- Joins a gearbox to the frame of a belt drive and encloses the shaft coupling between them. Datum: the frame's face and the drive axis.
- Frame side: a 40 mm seat, 2.5 mm deep, and four M4 threads on a 42 mm square.
- Gearbox side: a plate 19 mm thick whose face stands at 36 mm. Its 40 mm bore has a 5 mm keyway, and the gearbox's own pilot fills the far 3 mm. Two M4 screws enter it from one side, 9.5 mm either side of the axis, at 42 mm, a quarter turn from the keyway.
- Inside: a 30 mm coupling from 1 to 36 mm, then a 14 mm shaft whose 5 mm key reaches 9.3 mm off the axis. The coupling's clamp screw lies at 30.5 mm, 10.5 off the axis on the side away from the plate's keyway, and is turned from the side opposite the two M4 screws.
- Carries 9 N m, reversing, and about 30 N of hanging gearbox and motor along the axis.
- 600 needed each year.

Two bores must line up across a coupling, so the part is turned from 6061-T6 bar. Both 40 mm fits are turned to 39.96 mm about one axis. The flange is then milled to 52 mm square and 5 thick for the four M4 screws.

The body is 47 mm outside and 33 inside, 1.5 clear round the coupling. The bore runs to 37 mm, 1 past the coupling's end. The nose beyond narrows to a 20 mm bore, which clears the shaft's key by 0.7 and leaves metal for the nose's own keyway and threads. It enters the plate by 15.5 mm, 0.5 short of the gearbox's pilot.

A 5 mm key takes the torque: 9 N m at 20 mm radius is 450 N, 32 MPa on the plate's side of the key. The two M4 screws thread into a milled flat, draw the nose against the bore and hold the hanging weight. A 5 mm hole from the opposite side, started on an 8 mm spot face, lets a key reach the coupling's screw.

The part in CadQuery (millimetres):

```python
"""Coupling housing. The flange lies on z = 0; the gearbox plate's two M4 screws enter from +y. The nose shares the gearbox plate's bore with the gearbox's pilot, and its key takes the torque."""

import cadquery as cq

PITCH = {3: 0.5, 4: 0.7, 5: 0.8, 6: 1, 8: 1.25}
CORE = {3: 2.5, 4: 3.3, 5: 4.2, 6: 5, 8: 6.8}
CLEAR = {3: 3.4, 4: 4.5, 5: 5.5, 8: 9}
LEAD_IN = 0.5
BELT_X = 30.5
FORK_GAP = 30
KEY_W = 5
KEY_DEEP = 3
CHEEK_SEAM = 0.2
CHEEK_T = BELT_X - (FORK_GAP + CHEEK_SEAM) / 2
SPIGOT_D, SPIGOT_L = 40, 2
BELL_FLANGE, BELL_FLANGE_T, BELL_FLANGE_R, BELL_SCREW = 52, 5, 4, 21
BELL_D, BELL_L = 47, 36
BELL_BORE = 33
BELL_PLAY = 0.04
NOSE_L, NOSE_BORE, NOSE_ROOM, NOSE_KEY_Z = 15.5, 20, 1, 8  # the housing's keyed nose in the gearbox plate
NOSE_FLAT_Y, NOSE_FLAT_W, NOSE_THREAD, NOSE_RUN_OUT = 16, 5, 7, 2
GEAR_PLATE_T = 19
LOCK_X, LOCK_Z = 9.5, 6
GEAR_PILOT_D = 40
GEAR_SHAFT_L = 30
HUB_L = 11
JAW_L = 13
HUB_SCREW_R = 10.5
COUPLING_L = 2 * HUB_L + JAW_L
STUB_KEY_L = 12
BELL_KEY_D = 5
BELL_KEY_DEEP = 14
BELL_SPOT_D, BELL_SPOT_DEEP = 8, 5.5  # the key hole starts on a spot face
BELL_AT = FORK_GAP / 2 + CHEEK_T
GEAR_PLATE_AT = BELL_AT + BELL_L
GEAR_AT = GEAR_PLATE_AT + GEAR_PLATE_T
COUPLING_AT = GEAR_AT - GEAR_SHAFT_L - JAW_L - HUB_L
BELL_KEY_Z = COUPLING_AT + COUPLING_L - HUB_L / 2 - BELL_AT


bell = (
    cq.Workplane("XY")
    .rect(BELL_FLANGE, BELL_FLANGE)
    .extrude(BELL_FLANGE_T)
    .edges("|Z")
    .fillet(BELL_FLANGE_R)
    .faces(">Z")
    .workplane()
    .circle(BELL_D / 2)
    .extrude(BELL_L - BELL_FLANGE_T)
    .faces(">Z")
    .workplane()
    .circle((GEAR_PILOT_D - BELL_PLAY) / 2)
    .extrude(NOSE_L)
    .faces("<Z")
    .workplane()
    .circle((SPIGOT_D - BELL_PLAY) / 2)
    .extrude(SPIGOT_L)
    .edges("<Z or >Z")
    .chamfer(LEAD_IN)
)

bell = (
    bell.faces("<Z")
    .workplane()
    .hole(BELL_BORE, SPIGOT_L + BELL_L + NOSE_ROOM)
    .faces(">Z")
    .workplane()
    .hole(NOSE_BORE)
    .copyWorkplane(cq.Workplane("XY", origin=(0, 0, BELL_FLANGE_T)))
    .rarray(2 * BELL_SCREW, 2 * BELL_SCREW, 2, 2)
    .hole(CLEAR[4], BELL_FLANGE_T)
)

keyway = (
    cq.Workplane("YZ", origin=(GEAR_PILOT_D / 2 - KEY_DEEP, 0, BELL_L + NOSE_KEY_Z))
    .slot2D(STUB_KEY_L, KEY_W, 90)
    .extrude(KEY_W)
)
flat = (
    cq.Workplane("XY")
    .box(BELL_D, BELL_D - NOSE_FLAT_Y, NOSE_FLAT_W, centered=(True, False, True))
    .translate((0, NOSE_FLAT_Y, BELL_L + LOCK_Z))
)
bell = bell.cut(keyway).cut(flat)

# blind threads over their drilled run-out
bell = (
    bell.copyWorkplane(cq.Workplane("ZX", origin=(0, NOSE_FLAT_Y, BELL_L + LOCK_Z)))
    .pushPoints([(0, -LOCK_X), (0, LOCK_X)])
    .cboreHole(CORE[4], 4, NOSE_THREAD, NOSE_THREAD + NOSE_RUN_OUT * PITCH[4])
)

# the key reaches the coupling's screw from -y
bell = (
    bell.copyWorkplane(cq.Workplane("XZ", origin=(0, -BELL_D / 2, 0)))
    .pushPoints([(-HUB_SCREW_R, BELL_KEY_Z)])
    .cboreHole(BELL_KEY_D, BELL_SPOT_D, BELL_SPOT_DEEP, BELL_KEY_DEEP)
)

result = bell
```
